- Job: carries a servo motor on its machine and holds the front bearing and shaft seal. 20,000 a year.
- Datum: mounting face, z = 0, rearward positive; all round features on the shaft axis.
- Machine: 130 mm square face, spigot Ø110 h7 × 5, four M8 on Ø145, on the diagonals.
- Housing: Ø129 with side lobes, face at z = 16, register bore Ø122.5 H7, at least 5 deep, smooth for an O-ring of 1.5 cord. Four M6 × 20 socket screws at (59, −35) and its quarter turns, fitted from the front, heads below the face.
- Bearing 52 × 15 from z = 6.2. A plate behind it clamps it with four M4 screws on Ø84, 22.5° off the diagonals.
- Seal 45 × 7 from z = −3.5.
- Loads: 721 N across the bearing, 220 N along it, 15 N·m.
- Splashed coolant; low mass.

One part must locate the machine, housing, bearing and seal on one axis, in quantity and at low mass. That suits an A380 die casting with 0.6 mm of stock on the main faces, turned from both sides.

The bearing seat ends at z = 21, so the ring stands 0.2 mm proud and the plate really clamps it. A 2.7 mm wall with a Ø41 bore separates it from the seal.

Between hub and rim the casting is hollowed from both sides to a 3 mm web. Eight 6.5 mm ribs in front and eight 3 mm ribs behind carry the bearing's 721 N outward. Cored pockets take the lumps out of the corners, which would otherwise cool late and turn porous.

The M6 heads sit in pockets 7 mm deep, 1 mm below the face. The register has a 2 mm wide, 1.25 mm deep groove, which squeezes the cord by a sixth.

CAD program (FreeCAD, mm):

```python
"""Front shield."""

import FreeCAD as App
import Part
from FreeCAD import Vector
from math import cos, radians, sin, tan

FRAME, FRAME_CORNER, FLANGE_T, FLANGE_DRAFT = 130, 18, 12, 1
SPIGOT_D, SPIGOT_H = 109.98, 5  # 110 h7
MOUNT_PCD, MOUNT_HOLE = 145, 9
STOCK, CORE_DRAFT, PIN_DRAFT, LEAD_IN = 0.6, 2, 2.5, 0.5
REGISTER_D, REGISTER_L, REGISTER_PLAY, SHIELD_ROOM_D = 122.5, 5, 0.04, 116  # H7/h7
GROOVE_FROM = 1.3
GROOVE_W = 2
GROOVE_DEPTH = 1.25
RAMP_L, RAMP_H = 1, 0.4  # lead-in for O-rings and press fits
PITCH = {2.5: 0.45, 3: 0.5, 4: 0.7, 6: 1}
CLEARANCE = {2.5: 2.9, 3: 3.4, 4: 4.5, 6: 6.6}
MOUTH = 0.3  # chamfer on holes
BOSS_D, INNER_RIB_W = 9, 3
RECESS_D, RECESS_FLOOR_AT, HUB_D = 99, 2, 56
RIBS, RIB_W, RIB_AT, RECESS_DRAFT, RECESS_BLEND = 8, 6.5, -3, 5, 1
POCKET_W, POCKET_DEPTH = 11.5, 7
FRONT_WEB_AT, FRONT_HUB_D, INNER_RIB_AT = 5, 61, 14
FRONT_POCKETS = [[(62.2, 18.5), (61.6, 53), (58.2, 53), (55.5, 44.7), (47.5, 44.7), (43.5, 50.5), (30, 50.5)], [(62.2, -18.5), (62.2, -26.5), (50, -26.5)]]
FRONT_PIN = (59.8, -46)
CORE_PIN_D = 4.6
SEAL_D, SEAL_W, SEAL_AT, SEAL_STOP_D = 45, 7, -3.5, 41
HOUSING_AT = 16
HOUSING_D = 129
LOBE_W = 85
BODY_SCREW = (59, -35)
FRONT_BEARING, FRONT_BEARING_AT = (25, 52, 15), 6.2  # 6205; it stands 0.2 out of its seat, so that the keeper squeezes it
SEAT_PLAY = 0.02
KEEPER_BORE = 45
KEEPER_PCD = 84
KEEPER_THREAD = (4, 9)
HUB_FACE_AT = HOUSING_AT + REGISTER_L


def polar(r, angle):
    return r * cos(radians(angle)), r * sin(radians(angle))


def turned(points, angle):
    """Corners (x, y) turned about the origin."""
    c, s = polar(1, angle)
    return [(x * c - y * s, x * s + y * c) for x, y in points]


def lean(length, angle):
    return length * tan(radians(angle))


def outline(corners):
    """A face through corners (r, z) or (r, z, radius); the last corner is sharp."""
    points = [Vector(c[0], 0, c[1]) for c in corners]
    edges, last = [], points[-1]
    for i, (corner, point) in enumerate(zip(corners, points)):
        start = end = point
        if len(corner) == 3:
            radius = corner[2]
            a = (points[i - 1] - point).normalize()
            b = (points[i + 1] - point).normalize()
            half = a.getAngle(b) / 2
            start, end = point + a * (radius / tan(half)), point + b * (radius / tan(half))
            middle = point + (a + b).normalize() * (radius / sin(half) - radius)
        edges.append(Part.LineSegment(last, start).toShape())
        if len(corner) == 3:
            edges.append(Part.Arc(start, middle, end).toShape())
        last = end
    return Part.Face(Part.Wire(edges))


def revolved(corners):
    return outline(corners).revolve(Vector(0, 0, 0), Vector(0, 0, 1), 360)


def spun(shape, count, start=0):
    """Copies of a shape, evenly spaced about the axis."""
    return [shape.rotated(Vector(0, 0, 0), Vector(0, 0, 1), start + i * 360 / count) for i in range(count)]


def inset(corners, distance):
    """Corners of a polygon after all its sides have moved in."""
    area = sum(a[0] * b[1] - a[1] * b[0] for a, b in zip(corners, [*corners[1:], corners[0]]))
    points = [Vector(x, y, 0) for x, y in corners]
    moved = []
    for before, point, after in zip(points[-1:] + points[:-1], points, points[1:] + points[:1]):
        a, b = (point - before).normalize(), (after - point).normalize()
        step = (distance if area > 0 else -distance) / (1 + a.dot(b))
        moved.append((point.x - (a.y + b.y) * step, point.y + (a.x + b.x) * step))
    return moved


def tapered(corners, z0, z1, angle, radius=0, room=0):
    """A polygon that narrows from z0 to z1, with rounded corners and outside a circle if they are given."""
    sections, height = [], 5
    for z, shrink in ((z0, 0), (z1, lean(abs(z1 - z0), angle))):
        points = [Vector(x, y, z) for x, y in inset(corners, shrink)]
        block = Part.Face(Part.makePolygon(points + points[:1])).extrude(Vector(0, 0, height))
        if room:
            block = block.cut(Part.makeCylinder(room + shrink, height, Vector(0, 0, z))).Solids[0]
        if radius:
            block = block.makeFillet(radius - shrink, [e for e in block.Edges if e.BoundBox.ZLength > height / 2])
        sections.append(min(block.Faces, key=lambda face: face.CenterOfMass.z).OuterWire)
    return Part.makeLoft(sections, True, True)


QUARTERS = (0, 90, 180, 270)
BODY_SCREWS = [turned([BODY_SCREW], a)[0] for a in QUARTERS]
MOUNT_HOLES = [polar(MOUNT_PCD / 2, a + 45) for a in QUARTERS]
KEEPER_HOLES = [polar(KEEPER_PCD / 2, a + 45) for a in QUARTERS]
KEEPER_SCREWS = turned(KEEPER_HOLES, 180 / RIBS)


def drill_depth(d, depth):
    """To the point of the 140 degree tap drill, two pitches and its cone past the thread."""
    return round(depth + 2 * PITCH[d] + lean((d - PITCH[d]) / 2, 20), 1)


def tapped_hole(d, depth):
    """A blind thread with its chamfer and tap drill, from z = 0 down."""
    r, core, point = d / 2, (d - PITCH[d]) / 2, drill_depth(d, depth)
    return revolved([(0, 0), (r + MOUTH, 0), (r, -MOUTH), (r, -depth), (core, -depth), (core, lean(core, 20) - point), (0, -point)])


def register(d, z):
    """Corners of a register that stands on the face at z: O-ring groove, land and lead-in."""
    r, root = (d - REGISTER_PLAY) / 2, d / 2 - GROOVE_DEPTH
    steps = [(r, 0), (r, GROOVE_FROM), (root, GROOVE_FROM), (root, GROOVE_FROM + GROOVE_W), (r, GROOVE_FROM + GROOVE_W), (r, REGISTER_L - LEAD_IN), (r - LEAD_IN, REGISTER_L)]
    return [(x, z + h) for x, h in steps]


def flange_body():
    """The square flange, and the neck that takes the housing's outline."""
    half, near, far = FRAME / 2, LOBE_W / 2, LOBE_W / 2 + 30
    body = tapered([(-half, -half), (half, -half), (half, half), (-half, half)],
                   -STOCK, HOUSING_AT + STOCK, FLANGE_DRAFT, FRAME_CORNER)
    relief = tapered([(near, near), (far, near), (far, far), (near, far)],
                     HOUSING_AT + STOCK, FLANGE_T, 3, 1, HOUSING_D / 2)
    return body.cut(spun(relief, 4))


def screw_pockets():
    x, y = BODY_SCREW
    end = FRAME / 2 + POCKET_W
    sections = []
    for z, r in ((-STOCK, POCKET_W / 2), (POCKET_DEPTH, POCKET_W / 2 - lean(POCKET_DEPTH + STOCK, 3))):
        a, b = Vector(end, y + r, z), Vector(x, y + r, z)
        c, d = Vector(x, y - r, z), Vector(end, y - r, z)
        sections.append(Part.Wire([
            Part.LineSegment(a, b).toShape(),
            Part.Arc(b, Vector(x - r, y, z), c).toShape(),
            Part.LineSegment(c, d).toShape(),
            Part.LineSegment(d, a).toShape(),
        ]))
    return spun(Part.makeLoft(sections, True, True), 4)


def cored_pockets(shapes, z0, z1):
    """Tapered pockets in a joint face at z0, outside its register."""
    pockets = []
    for corners in shapes:
        pockets += spun(tapered([(0, 0), *corners], z0, z1, PIN_DRAFT, 1.2, REGISTER_D / 2 + 1), 4)
    return pockets


def core_pin(d, at, z0, z1):
    """A tapered pin of the die, d across at its root z0."""
    length = abs(z1 - z0)
    return Part.makeCone(d / 2, d / 2 - lean(length, PIN_DRAFT), length, Vector(*at, z0), Vector(0, 0, z1 - z0))


def front_shield_casting():
    """As it leaves the die, which parts at the flange face."""
    nose, back, waist = -SPIGOT_H - STOCK, HUB_FACE_AT + STOCK, SEAL_AT + SEAL_W - STOCK
    seat, joint = FRONT_BEARING[1] / 2 - 0.4, HOUSING_AT + STOCK
    casting = flange_body().fuse(revolved([
        (0, nose), (SPIGOT_D / 2 + 0.4, nose), (SPIGOT_D / 2 + STOCK, -STOCK), (REGISTER_D / 2 + STOCK, joint),
        (REGISTER_D / 2 + 0.4, back), (0, back)])).removeSplitter()
    casting = casting.cut(front_recess())
    casting = casting.cut(screw_pockets())
    # Cored bolt holes, and pockets that take the lumps out of the corners
    casting = casting.cut([core_pin(MOUNT_HOLE - 0.5, at, -STOCK, FLANGE_T) for at in MOUNT_HOLES])
    casting = casting.cut([core_pin(CLEARANCE[6] - 0.5, at, joint, POCKET_DEPTH) for at in BODY_SCREWS])
    casting = casting.cut(cored_pockets(FRONT_POCKETS, joint, FRONT_WEB_AT))
    casting = casting.cut(spun(core_pin(CORE_PIN_D, FRONT_PIN, FLANGE_T, FRONT_WEB_AT - 1), 4))
    # Hollow back with ribs and the keeper's bosses
    deep = lean(back - FRONT_WEB_AT, PIN_DRAFT)
    casting = casting.cut(revolved([
        (FRONT_HUB_D / 2, back), (FRONT_HUB_D / 2 + deep, FRONT_WEB_AT, 1.5),
        (SHIELD_ROOM_D / 2 - deep, FRONT_WEB_AT, 1.5), (SHIELD_ROOM_D / 2, back)]))
    inner, outer, side = FRONT_HUB_D / 2 - 1, SHIELD_ROOM_D / 2 + 1, INNER_RIB_W / 2
    rib = tapered([(inner, -side), (outer, -side), (outer, side), (inner, side)], FRONT_WEB_AT - 1, INNER_RIB_AT, 3)
    casting = casting.fuse(spun(rib, RIBS, 180 / RIBS)).removeSplitter()
    boss_r, boss_h = BOSS_D / 2 + 0.3, back - FRONT_WEB_AT + 1
    casting = casting.fuse([
        Part.makeCone(boss_r, boss_r - lean(boss_h, CORE_DRAFT), boss_h, Vector(x, y, FRONT_WEB_AT - 1))
        for x, y in KEEPER_SCREWS]).removeSplitter()
    # Cored seats of seal and bearing
    return casting.cut(revolved([
        (0, nose), (SEAL_D / 2 - 0.4, nose), (SEAL_D / 2 - 0.9, waist), (SEAL_STOP_D / 2 - STOCK - 0.2, waist),
        (SEAL_STOP_D / 2 - STOCK, FRONT_BEARING_AT + STOCK), (seat - deep, FRONT_BEARING_AT + STOCK), (seat, back), (0, back)]))


def front_recess():
    """What the die forms between hub and spigot: a ring with blended ribs across its floor."""
    nose, hub, rim = -SPIGOT_H - STOCK, HUB_D / 2, RECESS_D / 2
    wall, flank = lean(RECESS_FLOOR_AT - nose, RECESS_DRAFT), lean(RECESS_FLOOR_AT - RIB_AT, RECESS_DRAFT)
    rib = outline([(-RIB_W / 2 - flank, RECESS_FLOOR_AT), (-RIB_W / 2, RIB_AT, RECESS_BLEND),
                   (RIB_W / 2, RIB_AT, RECESS_BLEND), (RIB_W / 2 + flank, RECESS_FLOOR_AT)])
    rib = rib.translated(Vector(0, hub / 2, 0)).extrude(Vector(0, rim, 0))
    recess = revolved([(hub, nose), (hub + wall, RECESS_FLOOR_AT), (rim - wall, RECESS_FLOOR_AT), (rim, nose)])
    recess = recess.cut(spun(rib, RIBS)).removeSplitter()
    for curve, radius in ((Part.Line, 2 * RECESS_BLEND), (Part.Circle, RECESS_BLEND)):
        floor_edges = [e for e in recess.Edges
                       if abs(e.CenterOfMass.z - RECESS_FLOOR_AT) < 1e-3 and type(e.Curve) is curve]
        recess = recess.makeFillet(radius, floor_edges)
    return recess


seat, seal_stop = (FRONT_BEARING[1] + SEAT_PLAY) / 2, SEAL_AT + SEAL_W
# Turned: seal seat, spigot, flange face, joint face, register and bearing seat
shield = front_shield_casting().common(revolved([
    (SEAL_STOP_D / 2, seal_stop), (SEAL_D / 2, seal_stop), (SEAL_D / 2, RAMP_L - SPIGOT_H), (SEAL_D / 2 + RAMP_H, -SPIGOT_H),
    (SPIGOT_D / 2 - LEAD_IN, -SPIGOT_H), (SPIGOT_D / 2, LEAD_IN - SPIGOT_H), (SPIGOT_D / 2, 0), (FRAME, 0), (FRAME, HOUSING_AT),
    *register(REGISTER_D, HOUSING_AT), (seat + LEAD_IN, HUB_FACE_AT), (seat, HUB_FACE_AT - LEAD_IN), (seat, FRONT_BEARING_AT),
    (KEEPER_BORE / 2, FRONT_BEARING_AT), (SEAL_STOP_D / 2, FRONT_BEARING_AT - 1)]))
sink = MOUNT_HOLE / 2 + MOUTH
shield = shield.cut([Part.makeCylinder(MOUNT_HOLE / 2, HOUSING_AT, Vector(x, y, 0)) for x, y in MOUNT_HOLES])
shield = shield.cut([Part.makeCone(sink, 0, sink, Vector(x, y, 0)) for x, y in MOUNT_HOLES])
shield = shield.cut([Part.makeCylinder(CLEARANCE[6] / 2, HUB_FACE_AT, Vector(x, y, 0)) for x, y in BODY_SCREWS])
shield = shield.cut([tapped_hole(*KEEPER_THREAD).translated(Vector(x, y, HUB_FACE_AT)) for x, y in KEEPER_SCREWS])

result = shield.removeSplitter()
Part.show(result)
```
